One servo sets the width of a robot's mouth. It does so through two swinging frames, one for each corner of the lips, and this part joins servo and frames. Ten a year.

Datum: servo axis, vertical; x sideways, y back.
- The frames pivot at (±20, 22). Each has an upright 3 mm steel pin that stands at (±17, 0) at rest and reaches 3.5 mm up past this part's underside.
- For a pout both pins move in to 13.2 mm from the axis; for a smile, out to 18.4 mm. They must be driven both ways, always together.
- The lips pull each pin with about 7 N.
- The servo travels 120° and is rated at 0.19 N m. Its two-armed horn lies under this part, with M2 threads at x = ±7. In the middle is a screw head 5 mm across and 1 mm high.
- A wall stands 29 mm behind the axis.
- It runs dry, whenever the robot speaks.

Two pins that must move alike, both ways, suit a disc with two closed grooves, one the half-turn copy of the other. Acetal slides dry on steel, and a mill cuts disc and grooves in one clamping.

I spend 108° of the servo's 120°: 80° from rest to the pout and 28° to the smile. Each groove is one arc through the radii 13.2, 17 and 18.4 mm. It climbs at most 3.3 mm per radian, so two pins at 7 N ask about 2 x 7 x 3.3 = 46 N mm, plus friction, against 190.

The grooves are 3.15 mm wide for the 3 mm pins. They are 4 mm deep, so the pin's end keeps 0.5 mm clear, and the 6 mm disc has a 2 mm floor. Each groove runs on 4° past its end points, out to 18.5 mm, so a radius of 23 mm leaves a 2.9 mm wall outside the groove and 6 mm to the wall behind.

Two 2.4 mm holes pass the horn's screws; a 6 mm hole clears the screw head in the middle.

The model, in build123d:

```python
"""Lip cam. Its two curved grooves are underneath."""

import math
from build123d import *

CLEAR = {2: 2.4, 2.5: 2.9, 3: 3.4, 4: 4.5}
CAM_R = 23
CAM_T = 6
CAM_SCREW = 7
CAM_PIN_X, CAM_RANGE, CAM_RADII, GROOVE = 17, (-80, 28), (13.2, 18.4), (3.15, 4)
X, Y, Z = Vector(1, 0, 0), Vector(0, 1, 0), Vector(0, 0, 1)
UP = (Align.CENTER, Align.CENTER, Align.MIN)


def polar(radius, angle, centre=(0, 0)):
    return (centre[0] + radius * math.cos(math.radians(angle)), centre[1] + radius * math.sin(math.radians(angle)))


def heading(a, b):
    return math.degrees(math.atan2(b[1] - a[1], b[0] - a[0]))


def spot(at, z=Z, x=None):
    """A place whose z points that way."""
    return Plane(at, x or (Y if abs(z.X) > 0.9 else X), z).location


def rod(points, d, length, way=Z, mode=Mode.ADD):
    """A cylinder from each point, along way."""
    with Locations(*[spot(p, way) for p in points]):
        Cylinder(d / 2, length, align=UP, mode=mode)


def drill(points, d, depth, way=-Z):
    rod(points, d, depth, way, Mode.SUBTRACT)


def arc_slot(points, width, mode=Mode.SUBTRACT):
    SlotArc(Edge.make_three_point_arc(*points), width, mode=mode)


def swept(radius, start, end, centre=(0, 0)):
    return [polar(radius, angle, centre) for angle in (start, (start + end) / 2, end)]


CAM_GROOVE = [polar(CAM_RADII[0], -CAM_RANGE[0]), (CAM_PIN_X, 0), polar(CAM_RADII[1], -CAM_RANGE[1])]

with BuildPart() as cam:
    Cylinder(CAM_R, CAM_T, align=UP)
    with BuildSketch():
        for way in (-1, 1):
            arc = Edge.make_three_point_arc(*[(way * x, way * y) for x, y in CAM_GROOVE])
            ends = [heading(tuple(arc.arc_center), tuple(arc @ t)) for t in (0, 1)]
            arc_slot(swept(arc.radius, ends[0] + 4, ends[0] - (ends[0] - ends[1]) % 360 - 4, tuple(arc.arc_center)), GROOVE[0], Mode.ADD)
    extrude(amount=GROOVE[1], mode=Mode.SUBTRACT)
    drill([(x, 0, CAM_T) for x in (-CAM_SCREW, CAM_SCREW)], CLEAR[2], CAM_T)
    drill([(0, 0, CAM_T)], 6, CAM_T)

result = cam.part
```
